Design the conductor that joins a clamped supply cable to the top busbar of a module: 63 A, cable up to 25 mm², 40,000 a year.

Datum: the point on its upper face where the clamp's edge presses. Distances run back from there.
- A steel spring grips the cable on this face. The spring's window, 9.4 wide, must pass over the front end and sit at the datum. The spring's other leg rests underneath. The spring opens about a point 28 behind the datum and 7.25 below it.
- The clamped cable must bear a 135 N pull.
- The bar's underside is 2.8 higher than the datum, from 42 to 52 behind it. The link is welded there, flush with the bar's end, 6 beyond the cable's centre line.
- The tower's room is 15 wide. Ledges above the link hold it down at both sides, from 4 to 16.5 behind the datum.

The spring supplies the force, so this part only has to conduct and give the cable something to bite on. It is stamped and bent from 2 mm copper ETP, then tinned.

A width of 12 gives 24 mm², or 2.6 A/mm², and puts the edge flush with the bar's end. At the front a neck, 8.8 wide and 6 long, goes through the 9.4 window.

A round tooth, 2.5 across and 0.5 high, is half-sheared up from the strip. Its near rim stands 0.85 behind the datum. The clamp's edge swings back as it opens: over a 25 mm² cable pressed to about 5 high it stands about 1.8 behind the datum, above the tooth. So the edge presses the cable down on to the tooth. That adds to plain friction under a pull, and a pull test has to confirm it.

From 31 behind the datum the link climbs at 30° to the bar's underside. The inside bend radius is 2, one thickness. The lap under the bar is 12 × 10, with room for a weld round it.

CAD program (CadQuery, mm):

```python
"""Link L1. The brief's datum lies at (0, -29, 100.2); +Y runs back and +Z up."""

from math import radians, tan
import cadquery as cq

HEIGHT = 113.5
TROUGH_FLOOR = 25
CABLE_Z = (104.5, 66.5, 28.5)
CLAMP_Y = (-29, -35.5, -38.5)
BAR_Z = (104, 92, 80)
BAR_T = 2
CRANK = 2
LINK_W, LINK_DROP, NECK_W, NECK, TIP = 12, 4.3, 8.8, 6, 3
LINK_BEND = [(2, 30), (-12, 50), (-9, 66)]  # y of the first bend, angle
TOOTH_AT, TOOTH_D, TOOTH_H = 5.1, 2.5, 0.5  # from the link's tip


def link_path(phase):
    """Corners of a link's centre line, as (y, z)."""
    y, angle = LINK_BEND[phase]
    low, high = CABLE_Z[phase] - LINK_DROP - BAR_T / 2, BAR_Z[phase] - BAR_T
    return [(CLAMP_Y[phase] - TIP, low), (y, low), (y + (high - low) / tan(radians(angle)), high), (TROUGH_FLOOR - CRANK, high)]


phase = 0

path = link_path(phase)
mitre = BAR_T / 2 * tan(radians(LINK_BEND[phase][1] / 2))


def strip_side(side):
    """Corners of the strip's upper (1) or lower (-1) face, as (y, z)."""
    shifts = (0, mitre, mitre, 0)
    return [(y - side * shift, z + side * BAR_T / 2) for (y, z), shift in zip(path, shifts)]


link = (
    cq.Workplane("YZ")
    .polyline(strip_side(-1) + strip_side(1)[::-1])
    .close()
    .extrude(LINK_W / 2, both=True)
)
for corner, inside in ((1, 1), (2, -1)):  # the first bend turns up, the second back to level
    for side, radius in ((inside, BAR_T), (-inside, 2 * BAR_T)):
        y, z = strip_side(side)[corner]
        link = link.edges("|X").edges(cq.selectors.NearestToPointSelector((0, y, z))).fillet(radius)

# the neck goes through the spring's window
neck_x = (NECK_W / 2 + LINK_W) / 2
neck_y = path[0][0] + NECK / 2
link = link.cut(
    cq.Workplane("XY")
    .pushPoints([(-neck_x, neck_y), (neck_x, neck_y)])
    .rect(LINK_W - NECK_W / 2, NECK)
    .extrude(HEIGHT)
)

# a half-sheared tooth: the window's edge presses the cable down on to it
tooth = (
    cq.Workplane("XY", origin=(0, path[0][0] + TOOTH_AT, path[0][1]))
    .circle(TOOTH_D / 2)
    .extrude(TOOTH_H)
)
link = link.union(tooth.translate((0, 0, BAR_T / 2))).cut(tooth.translate((0, 0, -BAR_T / 2)))

result = link
```
